- Outer body of a hand shower: the hand holds it, and it carries the water unit. It holds no pressure.
- Datum: hose washer face on the thread's axis; y up, z forward.
- Head unit: rim centre at y 191.7, z 26.9, leaning 10.5° forward; faceplate 125 mm wide. Its back plate, 10.1 behind the rim, rests near x ±60, 18 above and below centre. Two 14 mm hooks at x ±18 catch the top wall 17.3 behind the rim.
- Keys: strip 25.2 wide from y 58.9 up, tops at z 15.5, standing 2 proud.
- Valve block: 24 wide, y 60.5 to 153, back at z −4.8; up to y 120.5, a middle part 13 wide reaches back to z −14.1. Ears near y 150 reach x ±20, and their screw heads z −7. The block's foot, flat to x ±10 and from z −8.2 to 2.3, pushes down with 100 N. Below the foot, a 14.4 mm socket round z −3 reaches down to y 48, with lugs to x ±8.4. One 2.2 mm screw at x −9, y 90.25, seat z −4.8.
- Inlet tube: D-shaped flanges, 26.9 wide at y 11 to 13.8 and 26.4 wide at y 37.2 to 40, both over crush ribs that press 0.05 a side; clips reach x ±11, z −6 to 0.
- Grip at most 36 wide, head at most 145.
- Brushed bronze look without a seam; hot, soapy water. 100,000 a year.

A seamless metal look in a light body points to one ABS moulding, which is then copper and nickel plated, brushed and given a bronze-tinted lacquer.

The front is open, so the water unit and keys enter there. The handle below is closed all round, and a long side core forms its D-shaped room; the D shape stops the inlet tube from turning. Draft lets both cores out: 1° on the front one and 0.6° on the long one.

The floor is 2.2 mm thick and the rim 2.3 mm. Four ribs, 1.6 mm thick, stand between the tube's upper flange and the valve block's foot. They leave the clips a way through and take the hose's pull: 100 N on about 13.4 mm² of contact is 7.5 MPa.

Four more ribs support the head's plate at the sides. Two grooves in the top wall take its hooks; a lifter in the mould forms them, so nothing shows outside. A boss with a 1.8 mm pilot hole takes the screw.

CAD program (FreeCAD, mm):

```python
"""Shell."""

import math
import FreeCAD as App
import Part
from FreeCAD import Vector

TILT = 10.5
HEAD_Y, HEAD_Z = 191.7, 26.9
LEAN = App.Placement(Vector(0, HEAD_Y, HEAD_Z), App.Rotation(Vector(1, 0, 0), TILT))
DRAFT = 1
SLOPE = math.tan(math.radians(DRAFT))
CORNER_AT, CORNER_R, SIDE_ANGLE = 23, 41, 4.7  # a rounded square of 130 with slightly bowed sides
SIDE_R = CORNER_R + CORNER_AT / math.sin(math.radians(SIDE_ANGLE))
SIDE_CENTRE = CORNER_AT - CORNER_AT / math.tan(math.radians(SIDE_ANGLE))
HEAD_DEEP, BACK_SLOPE = 25.3, 0.05
BACK_BENDS = [(-37, -0.12, 12), (-71.5, 0.39, 14)]  # place, change of slope, half length of the blend
FRONT_BLEND, FRONT_FADE, BACK_FADE = 9, (-60, -95), (-56, -96)  # the edge radii grow between these places
TOP_SLOPE = 0.07  # the top wall leans in, to stay thin beside a core that is drawn square to the handle
RIM, WALL = 2.3, 2.2
FRONT, FOOT = 13.5, 11
NECK_R, GRIP_HALF, FOOT_HALF = 31.5, 16.3, 15.3
FRONT_R, BACK_R = (0.7, 3), (2, 12)  # edge radii on head and handle
SLOT_HALF, SLOT_END, SLOT_R, SLOT_FLARE = 13, 58.5, 5, 34
ROOM_HALF, ROOM_FRONT, ROOM_BACK = 13.6, 11.6, -12.4
STOP_RIBS, STOP_T = [(8.8, 1.4), (7, -7.4)], 1.6  # inner edge and level of the ribs between inlet tube and valve block
CATCH_ANGLE = 3.2


def turned(angle):
    return App.Placement(Vector(0, 0, 0), App.Rotation(Vector(0, 0, 1), angle))


def shifted(x, y, z):
    return App.Placement(Vector(x, y, z), App.Rotation())


SEATS, CATCHES = (
    [
        turned(side) * shifted(SIDE_CENTRE, 0, 0) * turned(a) * shifted(SIDE_R, 0, 0)
        for side in sides
        for a in (-CATCH_ANGLE, CATCH_ANGLE)
    ]
    for sides in ((0, 180), (90,))
)
CATCH_INSET = 5.8
CATCH_Z = -17.3
CATCH_W = 14
CATCH_BARB = 0.55
CATCH_END = -19.5
CATCH_RAKE = math.tan(math.radians(30))  # the sloping faces of the head's hooks draw it onto its seats
PLATE_BACK = -10.1
RIB = 1.4
BOSS_D = 5
KEY_PITCH, PAUSE_Y = 15.5, 67
JET_KEY_Y = PAUSE_Y + KEY_PITCH
BODY_FOOT = 60.5
WEB_BACK = -4.8
GALLERY_BACK = -12.6
GALLERY_T = 1.5
GALLERY_WALL = 1.8
CROSSOVER_Y = 75.1
CROSSOVER_W = 8.6
BLOCK_SCREW = (-9, JET_KEY_Y + KEY_PITCH / 2)
PILOT_D = 1.8
SHORT_SCREW = 6.5
CLIP_ROOT = 40
CLIP_OVERTRAVEL = 0.3


def above(place):
    """All the space on the upper side of a plane."""
    space = Part.makeBox(400, 400, 400, Vector(-200, -200, 0))
    space.Placement = place
    return space


def beyond(y):
    """All the space on the head's side of a plane across y."""
    return Part.makeBox(400, 400, 400, Vector(-200, y, -200))


def polar(centre, r, angle):
    a = math.radians(angle)
    return Vector(centre[0] + r * math.cos(a), centre[1] + r * math.sin(a), 0)


def trace(points):
    """A wire through every other point; between them, a point on the arc, or None for a straight line."""
    return Part.Wire(
        [
            Part.LineSegment(start, end).toShape() if via is None else Part.Arc(start, via, end).toShape()
            for start, via, end in zip(points[::2], points[1::2], points[2::2])
        ]
    )


def station(wire, distance):
    """The point and the tangent so far along a wire of lines and arcs."""
    for edge in wire.Edges:
        if distance <= edge.Length + 1e-6:
            first, last = edge.FirstParameter, edge.LastParameter
            parameter = first + (last - first) * distance / edge.Length
            return edge.valueAt(parameter), edge.tangentAt(parameter)
        distance -= edge.Length


def ease(t, blend):
    """A ramp that starts at t = 0, with its corner rounded."""
    return max(t, 0) if abs(t) >= blend else (t + blend) ** 2 / (4 * blend)


def fade(radii, y, start, end):
    t = min(max((y - start) / (end - start), 0), 1)
    return radii[0] + (radii[1] - radii[0]) * t * t * (3 - 2 * t)


def front_level(y):
    """The shell's front in the head's frame: the rim, then a bend into the handle."""
    return math.tan(math.radians(TILT)) * ease((FRONT - HEAD_Z) / math.sin(math.radians(TILT)) - y, FRONT_BLEND)


def back_level(y):
    """The shell's back: it deepens toward the neck and tapers down the handle."""
    return -HEAD_DEEP + BACK_SLOPE * y + sum(slope * ease(place - y, blend) for place, slope, blend in BACK_BENDS)


def front_radius(y):
    return fade(FRONT_R, y, *FRONT_FADE)


def flank(inset, radius, half):
    """The head's lower corner and the fillet into a neck of this half width, as points for trace."""
    c, r = CORNER_AT, CORNER_R - inset
    turn = math.degrees(math.acos((half + radius - c) / (r + radius)))
    waist = (half + radius, -c - (r + radius) * math.sin(math.radians(turn)))
    lower = [polar((c, -c), r, a) for a in (-SIDE_ANGLE, -(SIDE_ANGLE + turn) / 2, -turn)]
    return lower + [polar(waist, radius, a) for a in (180 - turn / 2, 180)]


def outline(inset, drop=0, neck=None):
    """The head from the front, its top lowered by drop. neck: fillet radius, half width, and the end."""
    c, r = CORNER_AT, CORNER_R - inset
    bow = math.tan(math.radians(SIDE_ANGLE / 2))
    upper = [polar((c, c - drop), r, a) for a in (90 - SIDE_ANGLE, 45, SIDE_ANGLE)]
    if neck:
        radius, half, end = neck
        lower = flank(inset, radius, half) + [
            None,
            Vector(half, end + SLOT_R, 0),
            polar((half - SLOT_R, end + SLOT_R), SLOT_R, -45),
            Vector(half - SLOT_R, end, 0),
        ]
        bottom = None
    else:
        lower = [polar((c, -c), r, a) for a in (-SIDE_ANGLE, -45, SIDE_ANGLE - 90)]
        bottom = Vector(0, lower[-1].y - bow * lower[-1].x, 0)
    high, low = upper[-1], lower[0]
    side = Vector(high.x + bow * (high.y - low.y) / 2, (high.y + low.y) / 2, 0)
    top = Vector(0, upper[0].y + bow * upper[0].x, 0)
    right = upper + [side] + lower
    left = [None if p is None else Vector(-p.x, p.y, 0) for p in reversed(right)]
    return trace(right + [bottom] + left + [top] + right[:1])


def bend(start, corner, end):
    """A quarter of an ellipse across y, whose end tangents meet in the corner."""
    curve = Part.BezierCurve()
    curve.setPoles([start, corner, end])
    curve.setWeight(2, math.sqrt(0.5))
    return curve.toShape()


def shell_section(point, stretch, wall, over):
    """One section across the neck or handle. Where the side runs obliquely, its radii and draft are stretched."""
    y, front = point.y, front_level(point.y)
    top, back = front + over, back_level(y) + wall
    r_front, r_back = front_radius(y), fade(BACK_R, y, *BACK_FADE) - 0.7 * wall

    def side(z, inward=0):
        return Vector(point.x - ((front - z) * SLOPE + inward) * stretch, y, z)

    right = [side(back, r_back), side(back), side(back + r_back), side(top - r_front), side(top), side(top, r_front)]
    left = [Vector(-p.x, p.y, p.z) for p in reversed(right)]
    edges = []
    for half, other in ((right, left), (left, right)):
        edges += [
            bend(*half[:3]),
            Part.LineSegment(half[2], half[3]).toShape(),
            bend(*half[3:]),
            Part.LineSegment(half[5], other[0]).toShape(),
        ]
    return Part.Wire(edges)


def shell_body(wall=0, over=0):
    """The shell as a solid, in the handle's frame; with wall, the body that gives its floor."""
    inset, deep = 0.75 * wall, 32
    sections = [outline(inset - z * SLOPE, -z * TOP_SLOPE).translated(Vector(0, 0, z)) for z in (over, -deep)]
    back = App.Placement(
        Vector(0, 0, back_level(0) + wall), App.Rotation(Vector(1, 0, 0), math.degrees(math.atan(BACK_SLOPE)))
    )
    crown = Part.makeLoft(sections, True).common(above(back))
    lowest = min(crown.Faces, key=lambda face: face.CenterOfMass.z)
    crown = crown.makeFillet(BACK_R[0] - 0.7 * wall, lowest.Edges)
    highest = max(crown.Faces, key=lambda face: face.CenterOfMass.z)
    crown = crown.makeFillet(FRONT_R[0], highest.Edges)
    crown = crown.common(beyond(0))

    middle = [polar((SIDE_CENTRE, 0), SIDE_R - inset, a) for a in (0, -SIDE_ANGLE / 2)]
    side = trace(middle + flank(inset, NECK_R + inset, GRIP_HALF - inset) + [None, Vector(FOOT_HALF - inset, -194, 0)])
    stations = [station(side, side.Length * k / 40) for k in range(1, 41)]
    seam = min(crown.Faces, key=lambda face: face.CenterOfMass.y)
    handle = Part.makeLoft(
        [seam.OuterWire] + [shell_section(point, 1 / abs(way.y), wall, over) for point, way in stations],
        True,
        False,
        False,
        8,
    )
    joint = max(handle.Faces, key=lambda face: face.CenterOfMass.y)
    skin = Part.Compound(
        [face for face in crown.Faces if not face.isSame(seam)]
        + [face for face in handle.Faces if not face.isSame(joint)]
    )
    skin.sewShape()
    body = Part.Solid(skin.Shells[0])
    body.Placement = LEAN
    return body


def opening(z):
    """The shell's open front at the level z of the head; its top and its lower end run square to the handle."""
    inset, shift = -z * SLOPE, z * math.tan(math.radians(TILT))
    end = (SLOT_END - HEAD_Y) / math.cos(math.radians(TILT)) + shift + inset
    plan = outline(RIM + inset, -shift, (SLOT_FLARE + inset, SLOT_HALF - inset, end))
    plan.Placement = LEAN * shifted(0, 0, z)
    return plan


def rounded(corners, radii):
    """A closed polygon with a radius at each corner."""
    points = []
    for i, (corner, r) in enumerate(zip(corners, radii)):
        back = (corners[i - 1] - corner).normalize()
        ahead = (corners[(i + 1) % len(corners)] - corner).normalize()
        half = back.getAngle(ahead) / 2
        inward = (back + ahead).normalize()
        points += [
            corner + back * (r / math.tan(half)),
            corner + inward * (r / math.sin(half) - r),
            corner + ahead * (r / math.tan(half)),
            None,
        ]
    return trace(points + points[:1])


def handle_room(y):
    """The D-shaped inside of the handle, across it at y."""
    inset = 0.6 * SLOPE * (y - FOOT)
    low, high = ROOM_BACK + inset, ROOM_FRONT - inset
    wide = ROOM_HALF - inset
    narrow = wide - (high - low) * SLOPE
    return rounded(
        [Vector(-wide, y, low), Vector(wide, y, low), Vector(narrow, y, high), Vector(-narrow, y, high)],
        [10 - inset, 10 - inset, 1.8 - inset, 1.8 - inset],
    )


def tapered(base, length, width, height, taper, turn=90):
    """A block that narrows from the centre of its base upward or, with a turn of 180, toward the handle's foot."""
    a, b = length / 2, width / 2
    d = height * math.tan(math.radians(taper))
    block = Part.makeWedge(-a, 0, -b, -b + d, -a + d, a, height, b, b - d, a - d)
    block.Placement = App.Placement(base, App.Rotation(Vector(1, 0, 0), turn))
    return block


def standing_rib(x, y, length, width, top, height, taper):
    """A rib that has its nominal size at the top and widens toward its foot."""
    grow = 2 * height * math.tan(math.radians(taper))
    return tapered(Vector(x, y, top - height), length + grow, width + grow, height, taper)


def shell_pocket():
    # ribs under the head's back plate and the valve block, and a boss for the block's screw
    places = [(LEAN * seat * shifted(-RIM, 0, PLATE_BACK)).Base for seat in SEATS]
    plate = above(LEAN * shifted(0, 0, PLATE_BACK))
    seats = [tapered(Vector(p.x, p.y, -8), 10, RIB + 0.4, 32, 0.6).cut(plate) for p in places]
    seats.append(standing_rib(0, CROSSOVER_Y, CROSSOVER_W + GALLERY_WALL, RIB, GALLERY_BACK - GALLERY_T, 3, DRAFT))
    # behind the stop ribs, only the side core reaches
    seats.append(Part.makeBox(2 * SLOT_HALF, 10, 10, Vector(-SLOT_HALF, BODY_FOOT - 10, STOP_RIBS[1][1] - 10)))
    x, y = BLOCK_SCREW
    boss_r = BOSS_D / 2 - 0.3
    boss = Part.makeCone(
        boss_r + 13 * math.tan(math.radians(0.6)), boss_r, 13, Vector(x, y, WEB_BACK - 13), Vector(0, 0, 1)
    )
    pilot = Part.makeCone(
        PILOT_D / 2 + 0.04, PILOT_D / 2 - 0.06, SHORT_SCREW + 0.5, Vector(x, y, WEB_BACK), Vector(0, 0, -1)
    )
    seats += [boss, standing_rib(x - 4.5, y, 9, RIB - 0.2, WEB_BACK, 13, 0.6)]
    seats = seats[0].multiFuse(seats[1:]).removeSplitter().cut(pilot)
    return Part.makeLoft([opening(z) for z in (14, -34)], True).common(shell_body(WALL, 5)).cut(seats)


def catch_face(reach):
    """A point, so far outside the groove's lip, of the face on which a hook of the head bears."""
    return (reach - CATCH_INSET, CATCH_Z - reach * CATCH_RAKE)


shell = shell_body().common(beyond(FOOT))
end_face = min(shell.Faces, key=lambda face: face.CenterOfMass.y)
shell = shell.makeFillet(0.4, end_face.Edges)
shell = shell.cut(shell_pocket())

room = Part.makeLoft([handle_room(FOOT - 1), handle_room(BODY_FOOT)], True)
shell = shell.cut(room)

# these ribs take the hose's pull from the valve block, and a push from the inlet tube
stops = [
    tapered(
        Vector(k * (x + ROOM_HALF) / 2, BODY_FOOT, z),
        ROOM_HALF - x,
        STOP_T,
        BODY_FOOT - CLIP_ROOT - CLIP_OVERTRAVEL,
        0.6,
        180,
    )
    for x, z in STOP_RIBS
    for k in (-1, 1)
]
shell = shell.multiFuse(stops).removeSplitter()

# grooves in the top wall, formed by a lifter
inner, outer = catch_face(-1.5), catch_face(CATCH_BARB + 0.5)
lifter_w = 2 * CATCHES[0].Base.x + CATCH_W + 0.5
lifter = Part.makeBox(lifter_w, HEAD_Y, 2 * HEAD_DEEP, Vector(-lifter_w / 2, -HEAD_Y / 2, -HEAD_DEEP))
lifter.Placement = LEAN
groove_half = CATCH_W / 2 + 1
for catch in CATCHES:
    profile = [inner, (inner[0], CATCH_END - 0.3), (outer[0], CATCH_END - 0.3), outer, inner]
    groove = Part.Face(Part.makePolygon([Vector(x, groove_half, z) for x, z in profile]))
    groove = groove.extrude(Vector(0, -2 * groove_half, 0))
    groove.Placement = LEAN * catch
    shell = shell.cut(groove.common(lifter))

result = shell
Part.show(result)
```
